A small solar panel on a toy has to be aimed by hand and stay where it is put. Design the tray that holds it. Depths count from the tray's back.

- The panel is 44 x 17.2, with a board 1.7 thick and 2.7 over its dome. It clips in without tools and can be taken out again.
- Two leads, 0.9 across, are soldered to the panel's back at 19 either side of the middle. They leave through the tray, and a tug must not reach the solder.
- Behind the middle is an 8 mm ball, its centre 4.3 behind the back. A rubber ring of 4 mm bore and 1.5 cord is squeezed between ball and tray.
- A clamp round the ball is screwed on with two 2.3 x 8 screws at 8.4 either side. Its seat lies 5.2 behind the back, and 6.4 of each screw passes it.
- It is used outdoors in the sun. 50,000 trays are needed a year.

Clips, ring seat and screw bosses in one thin piece mean a moulding, and ASA has the spring that the clips need. ABS springs as well, but sunlight makes it brittle, and the hooks would crack.

The tray is 48 x 21 x 7 mm with 1.2 mm walls, so its rim stands above the panel's dome. Corner pads carry the board 3.4 above the back. Six hooks hold it, four on the long walls and one at each end. One end hook sits on a 9 mm tongue between two slits, which bends outward to free the panel. Windows in the floor under the hooks let the mould form them without slides.

Each lead runs over a rib that leaves 0.75 mm under the panel while it lies against its hooks. The 0.9 lead is pinched there by 0.15, before it goes out through a 2.6 mm hole, so that a tug ends at the rib. The hooks catch 0.1 above the board, and the leads push the panel up to them, so the ribs stand 2.75 above the back. Ribs set out from the pads would be 0.1 lower and leave 0.85. That would pinch a lead by only 0.05, and a tug could reach the solder.

Behind, a cup with a 7.3 mm bore keeps the rubber ring centred. Two bosses reach back to the clamp's seat. The clamp can be screwed down hard on them, and the ring alone sets the friction.

The model, in CadQuery:

```python
"""Panel tray. z = 0 is its back."""

from math import radians, tan
import cadquery as cq

DRAFT = 1.0
DEEP_DRAFT = 0.6  # on tall walls
SHUT_OFF = 3  # lean of the edges along which a mould's halves shut on each other
SLIP = 0.1  # clearance over the panel's board and in the cup
LEAD_IN = 0.3
PILOT = 1.85
PILOT_DEPTH = 7.2
BOSS_D = 5.0
BALL_BACK = 4.3  # the ball squeezes the ring in the tray's cup by a fifth
CUP = (9.6, 7.2, 2.2)  # outside, bore and height
CLAMP_SCREW = 8.4
CLAMP_SEAT = 0.9  # behind the ball's centre
TRAY = (48, 21, 7)
TRAY_WALL = 1.2
PANEL = (44, 17.2)
PANEL_SEAT = 3.4
PANEL_BOARD = 1.7
LEAD_RIB = (17, 1.2, 4, 0.75)  # place, thickness, length and gap: it pinches a lead against the panel's back, which the leads push up to the hooks
LEAD_HOLE = (13.8, 2.6)
HOOK_X = 10
HOOK_W = 4.8
HOOK_CATCH = PANEL_SEAT + PANEL_BOARD + SLIP
HOOK_REACH = (1, 1.3)  # on the long walls, which give 0.3, and at the ends
HOOK_WINDOW = (11, 5.5)  # in the floor under each; the long ones let the walls spring
LATCH_W = 9
LATCH_GAP = 1.5
LATCH_ROOT = 5.5  # its slits run this far into the floor
LATCH_BEAD = 0.9


def both_sides(shape, x):
    return shape.translate((x, 0, 0)).union(shape.translate((-x, 0, 0)))


def drafted(x0, x1, y0, y1, start, end, angle=DRAFT):
    """A rectangle, extruded from z = start to z = end and narrowing on the way."""
    middle = ((x0 + x1) / 2, (y0 + y1) / 2, start)
    return cq.Workplane("XY", origin=middle).rect(x1 - x0, y1 - y0).extrude(end - start, taper=angle)


def catch_window(width, wall, front, mouth, catch):
    """The way of the blade that forms a catch on a wall at y = wall, from z = mouth to z = catch; it shuts off on its three free sides."""
    blade = drafted(-width / 2, width / 2, wall - 2, front, mouth, catch, SHUT_OFF)
    return blade.intersect(drafted(-width, width, wall, front + 2, mouth, catch, DEEP_DRAFT))


def tapered(diameter, start, end, draft=DRAFT):
    """A round boss or cored hole from z = start to z = end, narrowing on the way."""
    way = 1 if end > start else -1
    length = abs(end - start)
    cone = cq.Solid.makeCone(
        diameter / 2,
        diameter / 2 - length * tan(radians(draft)),
        length,
        cq.Vector(0, 0, start),
        cq.Vector(0, 0, way),
    )
    return cq.Workplane(obj=cone)


def cored(diameter, mouth, end):
    """A deep hole that narrows from z = mouth to z = end, with a lead-in at its mouth."""
    lead_in = tapered(diameter + 2 * LEAD_IN, mouth, mouth + (end - mouth) * 0.4 / abs(end - mouth), 45)
    return tapered(diameter, mouth, end, DEEP_DRAFT).union(lead_in)


def pilot(mouth, end):
    """The hole for a thread-forming screw."""
    return cored(PILOT + 0.1, mouth, end)


def hook_places():
    """Each hook's place on the inside of the tray's wall, with +y pointing into the tray, its reach and its window."""
    x, y = TRAY[0] / 2 - TRAY_WALL, TRAY[1] / 2 - TRAY_WALL
    walls = (
        [cq.Location((a * HOOK_X, b * y, 0), (0, 0, 1), 90 + 90 * b) for a in (1, -1) for b in (1, -1)],
        [cq.Location((a * x, 0, 0), (0, 0, 1), 90 * a) for a in (1, -1)],
    )
    return [(place, reach, window) for places, reach, window in zip(walls, HOOK_REACH, HOOK_WINDOW) for place in places]


def latch_slits(inner):
    """Each slit is drafted from the rim inside a leaning plane in the wall, and from the back outside it."""
    x, middle = TRAY[0] / 2, (LATCH_W + LATCH_GAP) / 2
    mouth, end = (TRAY[2], 0) if inner else (0, TRAY[2])
    lean = tan(radians(SHUT_OFF))
    outside = (
        cq.Workplane("XZ")
        .polyline([(-x - 3, -1), (-x + (TRAY[2] + 1) * lean, -1), (-x - lean, TRAY[2] + 1), (-x - 3, TRAY[2] + 1)])
        .close()
        .extrude(TRAY[1], both=True)
    )
    slits = [
        drafted(-x - 1, LATCH_ROOT - x, y - LATCH_GAP / 2, y + LATCH_GAP / 2, mouth, end, DEEP_DRAFT)
        for y in (middle, -middle)
    ]
    return [slit.cut(outside) if inner else slit.intersect(outside) for slit in slits]


x, y, height = TRAY[0] / 2, TRAY[1] / 2, TRAY[2]
catch, boss_end = HOOK_CATCH, -BALL_BACK - CLAMP_SEAT

tray = (
    cq.Workplane("XY", origin=(0, 0, height))
    .sketch()
    .rect(TRAY[0], TRAY[1])
    .vertices()
    .fillet(0.4)
    .finalize()
    .extrude(-height, taper=DEEP_DRAFT)
)
tray = tray.cut(drafted(TRAY_WALL - x, x - TRAY_WALL, TRAY_WALL - y, y - TRAY_WALL, height, TRAY_WALL, DEEP_DRAFT))

# the latch's thumb bead
tray = tray.union(
    cq.Workplane("XZ")
    .center(LATCH_BEAD / 3 - x, height - LATCH_BEAD)
    .circle(LATCH_BEAD - SLIP / 2)
    .extrude((LATCH_W + LATCH_GAP) / 2, both=True)
)

for place, reach, _ in hook_places():
    hook = (
        cq.Workplane("YZ")
        .polyline([(-0.3, catch), (reach, catch), (reach, catch + 0.4), (reach - 0.6, height), (-0.3, height)])
        .close()
        .extrude(HOOK_W / 2, both=True)
    )
    tray = tray.union(hook.val().moved(place))

# through the floor, up to each hook's catch
for place, reach, window in hook_places():
    tray = tray.cut(catch_window(window, -0.05, reach + 0.4, 0, catch).val().moved(place))

for slit in latch_slits(inner=True) + latch_slits(inner=False):
    tray = tray.cut(slit)

# corner pads that carry and centre the panel
pad_x, pad_y = (PANEL[0] / 2 - 1.2, x - 0.6), (PANEL[1] / 2 - 1.2, y - 0.6)
tray = tray.union(
    cq.Workplane("XY", origin=(0, 0, TRAY_WALL))
    .rarray(sum(pad_x), sum(pad_y), 2, 2)
    .rect(pad_x[1] - pad_x[0], pad_y[1] - pad_y[0])
    .extrude(catch - 0.8 - TRAY_WALL, taper=DRAFT)
)
tray = tray.cut(
    cq.Workplane("XY", origin=(0, 0, PANEL_SEAT))
    .box(PANEL[0] + 0.1, PANEL[1] + 0.1, PANEL_BOARD, centered=(True, True, False))
)

# cup for the ball's ring, and bosses for the clamp
tray = tray.union(tapered(CUP[0], 0, -CUP[2]))
tray = tray.cut(tapered(CUP[1] + SLIP, -CUP[2], 0))
tray = tray.union(both_sides(tapered(BOSS_D - 0.2, 0, boss_end), CLAMP_SCREW))
tray = tray.union(both_sides(tapered(BOSS_D - 0.2, TRAY_WALL, PANEL_SEAT), CLAMP_SCREW))
tray = tray.cut(both_sides(pilot(boss_end, boss_end + PILOT_DEPTH), CLAMP_SCREW))

lead_rib = drafted(
    -LEAD_RIB[1] / 2, LEAD_RIB[1] / 2, -LEAD_RIB[2] / 2, LEAD_RIB[2] / 2, TRAY_WALL, catch - PANEL_BOARD - LEAD_RIB[3]
)
tray = tray.union(both_sides(lead_rib, LEAD_RIB[0]))
tray = tray.cut(both_sides(tapered(LEAD_HOLE[1], 0, TRAY_WALL), LEAD_HOLE[0]))

result = tray
```
